Where a tail boom runs into the wing, its root stands proud of the upper skin and ends in a blunt step that faces the wind. Please design the piece that leads the air over it.

Datum: the foot of that step, on the wing skin, at the boom's middle. The step is 52.6 mm wide and about 27 mm high, with upright sides and a rounded crown that starts 20 mm below the top. Going forward from the step, the skin rises against the boom's line by 7 mm at 50 mm and by 11 mm at 88 mm. The skin is painted ASA sheet, 1 mm thick, and must not be drilled here.

It sees only air at 125 km/h, sun, rain and handling. Two per aircraft, so 80 a year.

The piece has to match a curved skin below and a rounded boom section behind, and fade to nothing in front. Most of that is free-form, and 80 a year don't pay for a mould, so it is printed in nylon.

At the rear it repeats the boom root's section, 52.6 mm wide and about 27 mm high, so the crown runs on without a step. Forward of that the crown falls while the skin rises, and the two meet after about 90 mm in a feathered edge.

The underside is the wing's own surface, set off by 0.08 mm for the bond. Gluing over the whole footprint avoids holes in the thin skin. The piece is solid, which keeps the thin front edge backed. It prints standing on its flat rear face.

CAD program (build123d, mm):

```python
"""Upper boom fairing: the front tip of the boom root's upper tongue.

x runs aft along the boom, z up. The brief's datum, the foot of the step, lies at x = -290, y = 0, z = 44.
"""

import math
from functools import cache
from build123d import *

SKIN = 1.0
GLUE = 0.08
SEAM = 1.0
SPAN = 6050
WING = Location((1725, 0, 840), (0, 2.5, 0))
ROOT_CHORD, KINK_CHORD, THICKNESS, CAMBER = 750, 510, 0.125, 13
CENTRE_HALF = 885
PANEL_LENGTH = 1864
HINGE_SHARE = 0.75  # this line of the wing is straight
HINGE_X = HINGE_SHARE * ROOT_CHORD
TIP_LENGTH = SPAN / 2 - CENTRE_HALF - SEAM - PANEL_LENGTH
TIP_ROWS = [(0, HINGE_X - HINGE_SHARE * KINK_CHORD, HINGE_X + (1 - HINGE_SHARE) * KINK_CHORD, 1), (90, 250, 640, 0.72), (160, 308, 585, 0.48), (225, 368, 515, 0.23), (TIP_LENGTH, 422, 450, 0.012)]
BOOM_BOLT_XS = (525, 650)
BOOM_BOLT_HOLE = 6.02
BOOM_Y = 812
BOOM_CAP = 19
BOOM = Location((2476, BOOM_Y, 820), (0, 0.6, 0))
STUB_ROWS = [(-390, -20, 50), (-350, -38, 64), (-310, -55, 69), (-262, -67, 71), (-120, -70, 71), (-SEAM / 2, -70, 70)]  # x, bottom, top
STUB_SPLIT = -290  # so that it fits the printer
STUB_HALF, STUB_PLAY, STUB_FRONT = 26.3, 0.4, 502  # it slides between the boom ribs with that play a side, as far as that x of the wing
BOOM_GAP = 2 * (STUB_HALF + STUB_PLAY)
STUB_HOLLOW = [(-279, 1, -44, 50), (-252, 25.3, -66, 69.5), (1, 25.3, -69.5, 69.5)]  # x, half width, bottom, top
BOOM_BUSH = (13.9, BOOM_BOLT_HOLE, BOOM_GAP - 0.2)
STUB_SCREWS = [(-16, 33), (-66, 33), (-116, 33)]


def along(rows, x):
    """The values of a table at x, on curves that pass through its rows and never overshoot them."""
    k = max(0, min(len(rows) - 2, sum(row[0] <= x for row in rows) - 1))

    def rate(i, c):
        return (rows[i + 1][c] - rows[i][c]) / (rows[i + 1][0] - rows[i][0])

    def slope(i, c):
        if i in (0, len(rows) - 1):
            return rate(min(i, len(rows) - 2), c)
        p, q = rate(i - 1, c), rate(i, c)
        return 2 * p * q / (p + q) if p * q > 0 else 0

    h = rows[k + 1][0] - rows[k][0]
    t = (x - rows[k][0]) / h
    return [(1 + 2 * t) * (1 - t) ** 2 * rows[k][c] + t * (1 - t) ** 2 * h * slope(k, c) + t * t * (3 - 2 * t) * rows[k + 1][c] + t * t * (t - 1) * h * slope(k + 1, c) for c in range(1, len(rows[0]))]


def steps(a, b, count):
    return [a + (b - a) * k / count for k in range(count + 1)]


def between(a, b, t):
    return a + (b - a) * t


def spaced(points, count):
    """Points at even steps along a fine line, closer where it turns."""
    ways = [math.atan2(b[1] - a[1], b[0] - a[0]) for a, b in zip(points, points[1:])]
    lengths = [math.dist(a, b) for a, b in zip(points, points[1:])]
    total, run = sum(lengths), [0]
    for k, length in enumerate(lengths):
        run.append(run[-1] + length / total + 0.2 * abs(math.remainder(ways[k] - ways[max(k - 1, 0)], math.tau)))
    out, k = [], 0
    for s in steps(0, run[-1], count):
        while k < len(lengths) - 1 and run[k + 1] < s:
            k += 1
        t = (s - run[k]) / (run[k + 1] - run[k])
        out.append((between(points[k][0], points[k + 1][0], t), between(points[k][1], points[k + 1][1], t)))
    return out


def normals(points):
    """Unit normals to the left of a line of points."""
    out = []
    for k, p in enumerate(points):
        a, b = points[max(k - 1, 0)], points[min(k + 1, len(points) - 1)]
        before, after = math.dist(a, p) or 1, math.dist(p, b) or 1
        du, dv = (p[0] - a[0]) / before + (b[0] - p[0]) / after, (p[1] - a[1]) / before + (b[1] - p[1]) / after
        out.append((-dv / math.hypot(du, dv), du / math.hypot(du, dv)))
    return out


def spline(points):
    return Edge.make_spline([Vector(p) for p in points], parameters=list(range(len(points))))


def loop(*runs):
    """A closed wire: each run of three points or more is a spline, and straight lines join the runs."""
    edges = []
    for run, following in zip(runs, runs[1:] + runs[:1]):
        if len(run) > 2:
            edges.append(spline(run))
        if (Vector(run[-1]) - Vector(following[0])).length > 1e-6:
            edges.append(Edge.make_line(run[-1], following[0]))
    return Wire(edges)


def hole(at, d, depth, **more):
    """A drilled hole from a place's origin along its -z."""
    return {"at": at, "d": d, "depth": depth, **more}


def toward(origin, direction):
    """A place whose z points that way."""
    return Location(Plane(origin, z_dir=direction))


def rod(at, d, length):
    return Solid.make_cylinder(d / 2, length, Plane(at))


def slab(x0, x1, y0, y1, z0, z1):
    return Solid.make_box(x1 - x0, y1 - y0, z1 - z0, Plane((x0, y0, z0)))


def bores(holes):
    def bore(at, d, depth, countersink=None, tap=None, ream=None):
        if countersink:
            return at * Rot(0, 0, 30) * turned([(d, -depth), (d, (d - countersink) / 2), (countersink, 0)])
        return rod(at * Pos(0, 0, -depth), tap or ream or d, depth)

    return [bore(**h) for h in holes]


def turned(outside, inside=()):
    """A piece of revolution about z, from its outside and its bore as (diameter, z) with z rising."""
    inside = list(inside) or [(0, outside[0][1]), (0, outside[-1][1])]
    with BuildPart() as piece:
        with BuildSketch(Plane.XZ):
            Polygon(*[(d / 2, z) for d, z in [*outside, *inside[::-1]]], align=None)
        revolve(axis=Axis.Z)
    return piece.part


def naca(f):
    """Half thickness of the four-digit section at the share f of its chord, for a thickness of 1."""
    return 5 * (0.2969 * math.sqrt(f) - 0.126 * f - 0.3516 * f ** 2 + 0.2843 * f ** 3 - 0.1036 * f ** 4)


def camber(f):
    return CAMBER * (1 - ((f - 0.4) / (0.4 if f < 0.4 else 0.6)) ** 2)


def wing_station(y):
    """Leading edge, chord and thickness at y along the outer panel; before it lies the straight centre wing, beyond it the tip."""
    if y > PANEL_LENGTH:
        nose, tail, share = along(TIP_ROWS, y - PANEL_LENGTH)
        return nose, tail - nose, share * THICKNESS * KINK_CHORD, share
    chord = between(ROOT_CHORD, KINK_CHORD, max(y, 0) / PANEL_LENGTH)
    return HINGE_X - HINGE_SHARE * chord, chord, THICKNESS * chord, 1


def wing_height(y, x, side):
    """z of the inside of the upper (1) or lower (-1) skin."""
    nose, chord, thick, share = wing_station(y)
    f = min(max((x - nose) / chord, 0), 1)
    return share * camber(f) + side * thick * naca(f)


def thickened(line, out, sweep=0.0):
    """A half section moved out by that much; its nose stays on the chord."""
    moved = [(p[0] + n[0] * out * math.hypot(1, sweep * n[0]), p[1] + n[1] * out) for p, n in zip(line, normals(line))]
    return [(line[0][0] - out * math.hypot(1, sweep), 0), *moved[1:-1], (line[-1][0], line[-1][1] + out / normals(line)[-1][1])]


def foil(y, side, out=0.0, end=None):
    """One side of the wing's section from the leading edge to end, as (x, distance from the chord)."""
    nose, chord = wing_station(y)[:2]
    xs = [between(nose, end or nose + chord, t * t * (2 - t) / 2 + t * t / 2) for t in steps(0, 1, 24)]
    sweep = (wing_station(y + 0.5)[0] - nose) / 0.5
    return thickened([(x, side * wing_height(y, x, side)) for x in xs], out, sweep)


def wing_prism(y0, y1, under=GLUE):
    """The centre wing's outside, with a bond line."""
    upper, lower = ([(x, y0, side * z) for x, z in foil(0, side, SKIN + gap)] for side, gap in ((1, GLUE), (-1, under)))
    return Solid.extrude(Face(loop(upper[::-1], lower)), (0, y1 - y0, 0))


def boom_bolts():
    return [(x, camber(x / ROOT_CHORD)) for x in BOOM_BOLT_XS]


def boom_runs(half, low, high, open_half=0.0, cap=BOOM_CAP):
    """The right half of a boom's section from its keel up, as two runs of (y, z). An open top ends open_half from the middle."""
    quarter = [(math.cos(t) ** 0.8, math.sin(t) ** 0.8) for t in steps(0, math.pi / 2 - 1e-9, 120)]
    quarter = [(round(y / 25, 7), z / BOOM_CAP) for y, z in spaced([(25 * y, BOOM_CAP * z) for y, z in quarter], 8)]
    return [[(half * u, low + cap - cap * v) for u, v in quarter[::-1]], [(between(open_half, half, u), high - cap + cap * v) for u, v in quarter]]


def boom_face(x, half, low, high, cap=BOOM_CAP):
    keel, top = boom_runs(half, low, high, 0, cap)
    other = lambda run: [(-y, z) for y, z in run[::-1]]
    return loop(*([(x, y, z) for y, z in run] for run in (other(keel)[:-1] + keel, top + other(top)[1:])))


def side_holes(points, y, d, depth, **more):
    return [hole(toward((x, y, z), (0, y, 0)), d, depth, **more) for x, z in points]


def boom_bolt_places():
    """On the boom's middle plane, z to the right."""
    return [BOOM.inverse() * WING * toward((x, BOOM_Y, z), (0, 1, 0)) for x, z in boom_bolts()]


def boom_bolt_holes():
    return [hole(at * Pos(0, 0, 30), BOOM_BUSH[0] + 0.1, 62) for at in boom_bolt_places()]


@cache
def boom_root():
    """The boom's root: it fills the notch in the wing, and its two tongues lap the skins."""
    wing = BOOM.inverse() * WING
    outside = lambda x: boom_face(x, STUB_HALF, along(STUB_ROWS, x)[0] - SKIN, along(STUB_ROWS, x)[1] + SKIN, BOOM_CAP + SKIN)
    with BuildPart() as stub:
        add(Solid.make_loft([outside(x) for x in steps(STUB_ROWS[0][0], STUB_ROWS[-1][0], 10)]))
        add(Solid.make_loft([boom_face(*row) for row in STUB_HOLLOW], True), mode=Mode.SUBTRACT)
        add(wing * (wing_prism(BOOM_Y - 40, BOOM_Y + 40) & slab(0, STUB_FRONT, 0, 1000, -100, 100)), mode=Mode.SUBTRACT)
        add(bores([*boom_bolt_holes(), *side_holes(STUB_SCREWS, 30, 3.4, 60)]), mode=Mode.SUBTRACT)
    return stub.part


face = 1

with BuildPart() as tongue:
    add(boom_root())
    add(slab(STUB_ROWS[0][0] - 1, STUB_SPLIT, -30, 30, *sorted((10, 100 * face))), mode=Mode.INTERSECT)

result = tongue.part
```
